- One at each end of a prosthetic knee's axle: it carries the axle in the shin's cast aluminium ear.
- 2,000 a year.
- Datum: the middle of the knee; x runs outward along the axle.
- Axle: 14.99 mm diameter, end face at x = 35, with an M6 thread for a countersunk screw.
- Ear: 25.00 mm bore from x = 31 to 38, opening into a 32 mm recess. On one side the seat round the bore is at x = 38, on the other at 37.6, so only one insert locates the knee sideways.
- Inward: a thrust washer on the turning head ends at x = 23.5.
- Outward: a snap-on cap leaves 3.5 mm over the recess floor, out to 14.6 mm radius.
- Load: up to 7 kN across the axle when the wearer kneels, and up to 9.8 kN on stairs, when the relief valve of the knee's hydraulic damper opens. Sweat gets in.

The axle's load sets the lengths: 9.8 kN at most, of which each insert takes half, 4.9 kN. The insert reaches inward to x = 23.6, which leaves 0.1 mm to the washer and holds the axle close to the head. The axle lies 11 mm deep in it, at 4900 / (15 × 11) = 30 MPa. In the ear some 6 mm bear, at 4900 / (25 × 6) = 33 MPa on average; the edge pressure is to be tested.

Grade 2 titanium is strong enough for that, resists sweat and is lighter than steel. But where sweat wets the joint, titanium makes the bare aluminium of the bore corrode. The insert is therefore pressed in with retaining compound round the shank and under the flange, to keep the sweat out. Neither metal makes the compound set well, so both get an activator first. None of the compound goes on the pilot, which would carry it to the washer. Where the seat is at x = 37.6, the flange stands 0.4 mm off it, too far for the compound to set; there a neutral-curing silicone sealant, which doesn't attack aluminium, fills the gap instead. Every surface is round, so the part is turned complete.

The shank is 25.04 mm, a press fit of 0.04. A pilot of 24.9 mm in front of it lines the insert up before it bites. A 28 mm flange, 2.5 mm thick, meets the seat at x = 38, under the cap. The 15.02 mm bore ends in a web at x = 35. The countersunk M6 screw pulls this web onto the axle's end and lies flush.

CAD program (build123d, mm):

```python
"""Pivot insert. Its axis is z here: z counts outward from the middle of the knee, as x does in the brief."""

import math
from build123d import *

LEAD = 0.5  # lead-in of bores and shafts
NEEDLE_BEARING_BORE = 15  # shaft diameter, inside the needles
HUB_X = 23
WASHER_T = 1
WASHER_SUNK = 0.5
WASHER_X = HUB_X - WASHER_SUNK
AXLE_L = 70
INSERT_D, INSERT_FLANGE, INSERT_FLANGE_T, INSERT_PRESS = 25, 28, 2.5, 0.04  # pressed in with activator and retaining compound, against sweat
INSERT_X = WASHER_X + WASHER_T + 0.1
RECESS_X = 38
EAR_X = 31.5


def outline(points, plane=Plane.XY):
    """A closed sketch through the points; a third number is the radius of the arc that arrives there."""
    with BuildSketch(plane) as sketch:
        with BuildLine():
            for a, b in zip(points, points[1:] + points[:1]):
                if len(b) > 2:
                    RadiusArc(a[:2], b[:2], b[2])
                elif math.dist(a[:2], b) > 1e-6:
                    Line(a[:2], b)
        make_face()
    return sketch.sketch


def half_section(outside, inside=None):
    """The half section of a turned piece: both lists run upward as radius and height."""
    inside = inside or [(0, outside[0][1]), (0, outside[-1][1])]
    back = [(*a[:2], *(-r for r in b[2:])) for a, b in zip(inside, inside[1:] + [()])]
    return outline(outside + back[::-1], Plane.XZ)


INSERT_END = RECESS_X + INSERT_FLANGE_T
INSERT_SHANK, INSERT_PILOT, INSERT_BORE = INSERT_D + INSERT_PRESS, INSERT_D - 0.1, NEEDLE_BEARING_BORE + 0.02
INSERT_OUTSIDE = [(INSERT_PILOT / 2 - 0.3, INSERT_X), (INSERT_PILOT / 2, INSERT_X + 0.3), (INSERT_PILOT / 2, EAR_X - 1), (INSERT_SHANK / 2, EAR_X - 0.5), (INSERT_SHANK / 2, RECESS_X),
                  (INSERT_FLANGE / 2, RECESS_X), (INSERT_FLANGE / 2, INSERT_END)]
INSERT_INSIDE = [(INSERT_BORE / 2 + LEAD, INSERT_X), (INSERT_BORE / 2, INSERT_X + LEAD), (INSERT_BORE / 2, AXLE_L / 2), (3.3, AXLE_L / 2), (3.3, INSERT_END - 3.42), (6.72, INSERT_END)]

with BuildPart() as insert:
    revolve(half_section(INSERT_OUTSIDE, INSERT_INSIDE), Axis.Z)

result = insert.part
```
